Two parallel shafts in a robot's wheel drive lie 45 mm apart and turn at the same speed. Both get the same gear, so one design serves driver and driven.

- Shaft: 12 mm, with a parallel key 4 mm wide and 16 mm long.
- On the axle the gear also keeps two ball bearings apart: their inner rings, 17 mm across, stand 19 mm from each other. Nothing else on the bearings may be touched.
- Torque: 2.9 N m steady, 8.6 N m peak, in both directions, at up to 354 rpm.
- The greased housing is 57 mm wide inside.
- 240 a year.

Equal speed at 45 mm means two gears with a 45 mm pitch circle. Module 1.5 with 30 teeth gives exactly that, 48 mm over the tips.

At peak torque the teeth push with 8.6 / 0.0225 = 382 N. Over a 9 mm face this bends them with about 79 MPa, little for hardened 42CrMo4, so the face needn't fill the 19 mm between the bearings. A 20 mm hub makes up the length, 5 mm on each side. Its ends are chamfered down to 17 mm and press on the inner rings alone. Being symmetrical, the gear fits either way round.

Eight 6 mm holes in the web save about 16 g.

The blank is turned and drilled, the keyway broached and the teeth hobbed and hardened. The bore is ground last, to remove what hardening has moved.

The model, in CadQuery:

```python
"""Drive gear."""

import math
import cadquery as cq

BEARINGS = {688: (8, 16, 5), 6900: (10, 22, 6), 6001: (12, 28, 8), 6004: (20, 42, 12)}  # ISO 15: bore, outside, width
KEYWAYS = {2: (1.2, 1), 3: (1.8, 1.4), 4: (2.5, 1.8)}  # DIN 6885, by width: depth in the shaft and in the hub

GEAR_L = 19
GEAR_FACE = (5, 14)
DRIVE_MODULE, DRIVE_TEETH = 1.5, 30
AXLE_D = BEARINGS[6001][0]
AXLE_KEY = (4, 16)
DRIVE_GEAR_R = DRIVE_MODULE * (DRIVE_TEETH / 2 + 1)
DRIVE_GEAR = [
    (AXLE_D / 2, 0.3),
    (AXLE_D / 2 + 0.3, 0),
    (10 - 1.5, 0),
    (10, 1.5),
    (10, GEAR_FACE[0] - 1),
    (10 + 1, GEAR_FACE[0]),
    (DRIVE_GEAR_R, GEAR_FACE[0]),
    (DRIVE_GEAR_R, GEAR_FACE[1]),
    (10 + 1, GEAR_FACE[1]),
    (10, GEAR_FACE[1] + 1),
    (10, GEAR_L - 1.5),
    (10 - 1.5, GEAR_L),
    (AXLE_D / 2 + 0.3, GEAR_L),
    (AXLE_D / 2, GEAR_L - 0.3),
]
BACKLASH = 0.08


def flank(module, teeth, backlash):
    """Radius and half angle of a 20 degree involute tooth, from its root to just past its tip."""
    pitch, angle = module * teeth / 2, math.radians(20)
    base, root = pitch * math.cos(angle), pitch - 1.25 * module
    start = max(base, root)
    radii = [start + (pitch + 1.1 * module - start) * f for f in (0, 0.2, 0.55, 1)]
    half = [
        (math.pi * module - 2 * backlash) / (4 * pitch) + math.tan(angle) - angle - math.tan(a) + a
        for a in (math.acos(min(base / r, 1)) for r in radii)
    ]
    return root, list(zip(radii, half))


def tooth_gap(module, teeth, backlash, face):
    """The gap between two teeth, centred on +x."""
    root, points = flank(module, teeth, backlash)
    side = [(r * math.cos(math.pi / teeth - a), r * math.sin(math.pi / teeth - a)) for r, a in points]
    foot = (root * side[0][0] / points[0][0], root * side[0][1] / points[0][0])
    lower = [(x, -y) for x, y in side]
    return (
        cq.Workplane("XY", origin=(0, 0, face[0]))
        .moveTo(foot[0], -foot[1])
        .lineTo(*lower[0])
        .spline(lower[1:], includeCurrent=True)
        .lineTo(side[-1][0] + module, 0)
        .lineTo(*side[-1])
        .spline(side[-2::-1], includeCurrent=True)
        .lineTo(*foot)
        .threePointArc((root, 0), (foot[0], -foot[1]))
        .close()
        .extrude(face[1] - face[0])
    )


gear = cq.Workplane("XZ").polyline(DRIVE_GEAR).close().revolve(360, (0, 0, 0), (0, 1, 0))

# a tooth stands on +x
gap = tooth_gap(DRIVE_MODULE, DRIVE_TEETH, BACKLASH / 2, GEAR_FACE).val()
gaps = cq.Workplane("XY").polarArray(0, 180 / DRIVE_TEETH, 360, DRIVE_TEETH).eachpoint(lambda loc: gap.moved(loc))
gear = gear.cut(gaps)

keyway = cq.Workplane("XY").box(
    AXLE_D / 2 + KEYWAYS[AXLE_KEY[0]][1], AXLE_KEY[0], GEAR_L, centered=(False, True, False)
)
gear = gear.cut(keyway)

holes = (
    cq.Workplane("XY", origin=(0, 0, GEAR_FACE[0]))
    .polarArray(28 / 2, 22.5, 360, 8)
    .circle(6 / 2)
    .extrude(GEAR_FACE[1] - GEAR_FACE[0])
)
result = gear.cut(holes)
```
